A welding positioner turns a ladder-shaped frame, on which fixtures are clamped, between two faceplates 1,224 mm apart. This part is one of the frame's two long sides, 300 mm to one side of the turning axis. Four cross members, each 40 mm square, meet its inner side: one flush with each end and two 225 mm either side of the middle. With the heaviest fixture set off centre it carries 1,500 N, at worst in the middle, and the load comes from every side as the frame turns. It may sag by 4 mm. The frame also conducts the welding current and lives among spatter. At two a frame, 600 are used a year.

Because the frame turns right over, the section should be equally strong both ways, and clamps want flat faces. Square tube gives both, and at 40 mm it meets the cross members flush on top and below, so a fixture lies flat across them all.

I check a 3 mm wall as a beam resting on the end members, 1,184 mm apart. The moment is 1,500 x 1,184 / 4 = 444 N m. With a section modulus of 4,660 mm³ that is 95 MPa, against a yield of 235 for S235. The sag is about 2.7 mm; the welded ends will reduce it. Solid bar would only add weight for the drive to turn.

The part is stock tube sawn square to 1,224 mm, with no holes: fixtures are clamped on, so their positions stay free. Mild steel welds easily and carries the current.

CAD program (CadQuery, mm):

```python
"""Frame rail."""

import cadquery as cq

FRAME_L = 1224
FRAME_TUBE = 40
FRAME_WALL = 3
w = FRAME_TUBE
h = FRAME_TUBE
wall = FRAME_WALL
length = FRAME_L

outer = cq.Workplane("XY").rect(w, h).extrude(length).edges("|Z").fillet(2 * wall)
inner = (
    cq.Workplane("XY")
    .rect(w - 2 * wall, h - 2 * wall)
    .extrude(length)
    .edges("|Z")
    .fillet(wall)
)

result = outer.cut(inner)
```
